Design the upper guide for a hardened bolt of 19.985 mm, ground to h5, that locks an indexing table and slides 7 mm at each step, every four seconds. The aluminium housing has a 28 mm bore, 13 mm long, that widens to 32 mm over its lowest 2 mm; below it is an air cylinder at up to 8 bar, and the air must not escape upwards along the bolt or round the guide. Table torque pushes the bolt sideways with 4,450 N, about 3 mm above the upper end of the bore, and the bolt's other guide is 25 mm lower, centre to centre. Play at the bolt decides how well the stations repeat, so it must stay under 0.035 mm. The guide goes in from below. 500 a year.

Leverage raises the side load here to about 6,200 N. Aluminium would wear under the sliding bolt, so the guide is a bush of case-hardened steel, turned and then ground in the bore and outside. With a 20 H5 bore the play is at most 0.033 mm.

Outside it is 27.98 mm, a slip fit set in retaining compound. A press fit would squeeze the bore and spoil the play; the compound keeps it true and also seals the joint. On the housing the load spreads over about 28 × 10 mm, or 22 MPa.

A 31 mm rim, 2 thick, sits in the wider part of the bore. Cylinder pressure pushes the bush upwards, and the rim takes that push against the step. Near the lower end a groove holds a 20 x 2 O-ring round the bolt. That leaves the upper 8 mm, where the side load presses hardest, as plain bore.

The model, in build123d:

```python
"""Guide bush."""

from build123d import *

CORD_W = 2.6
SLIDING_H = 1.75
LEAD = 0.5  # chamfer at fits
WELL_Z = 65
GUIDE_D = 20
CEILING_Z = 52
BUSH_D, BUSH_PLAY, BUSH_RIM, BUSH_SEAT, BUSH_SEAL = 28, 0.02, 31, (32, 2), 2.4  # set in retaining compound, which seals it and keeps its bore true
BUSH_L = WELL_Z - CEILING_Z


def turned(*profile):
    """A body of revolution about z from (radius, z) corners."""
    with BuildPart() as body:
        with BuildSketch(Plane.XZ):
            Polygon(*profile, align=None)
        revolve(axis=Axis.Z)
    return body.part


def tube(inner, outer, z0, z1):
    return turned((inner / 2, z0), (outer / 2, z0), (outer / 2, z1), (inner / 2, z1))


bore, r, rim = GUIDE_D / 2, (BUSH_D - BUSH_PLAY) / 2, BUSH_RIM / 2
with BuildPart() as bush:
    add(turned((bore + LEAD, 0), (rim, 0), (rim, BUSH_SEAT[1]), (r, BUSH_SEAT[1]), (r, BUSH_L - 1), (r - LEAD, BUSH_L),
               (bore, BUSH_L), (bore, LEAD)))
    add(tube(0, GUIDE_D + 2 * SLIDING_H, BUSH_SEAL, BUSH_SEAL + CORD_W), mode=Mode.SUBTRACT)

result = bush.part
```
